When a quadcopter's top plate is lowered onto its four die-cast arm clamps, something must line it up before the screws go in. That is this part's only job; the screws carry the flight loads.

- It is fixed for good in a 5 mm reamed hole in the clamp's top face.
- A 25 mm carbon tube lies in the clamp, its crown 3.5 mm below that face, and must not be touched.
- The plate is 3 mm thick and has an 8.3 mm hole for it.
- It should stand slightly above the plate, so that the assembler sees it enter.
- It stays visible outdoors and must not rust.
- 40,000 a year, at the price of a fastener.

At 40,000 a year and fastener prices, a headed pin beats a turned one, which takes more metal and machine time. I cold-head it in stainless 304, which needs no coating outdoors.

The head does the locating. It is 8 mm across in the plate's 8.3 mm hole, and 4.5 mm high, so it stands 1.5 mm above the 3 mm plate. Its top edge is chamfered 0.4 mm to lead the plate on.

The shank is 3 mm long, which leaves 0.5 mm above the tube. A rolled knurl brings it to 5.08 mm, so it presses into the 5 mm hole and holds without glue or thread. Its end has the same chamfer. A recess 2.5 mm wide and 2 mm deep in the head is formed by the punch.

The model, in build123d:

```python
"""Arm pin."""

from build123d import *

PLATE = 3
PIN_HEAD = 8
PIN_HEAD_H = PLATE + 1.5
PIN_EYE = (2.5, 2)
PIN_EDGE = 0.4
PIN_HOLE = 5
PIN_PRESS = 0.08
PIN_L = 3
UP = (Align.CENTER, Align.CENTER, Align.MIN)
DOWN = (Align.CENTER, Align.CENTER, Align.MAX)

with BuildPart() as pin:
    Cylinder(PIN_HEAD / 2, PIN_HEAD_H, align=UP)
    Cylinder((PIN_HOLE + PIN_PRESS) / 2, PIN_L, align=DOWN)
    chamfer([pin.edges().filter_by(GeomType.CIRCLE).sort_by(Axis.Z)[k] for k in (0, -1)], PIN_EDGE)
    with Locations((0, 0, PIN_HEAD_H)):
        Hole(PIN_EYE[0] / 2, PIN_EYE[1])

result = pin.part
```
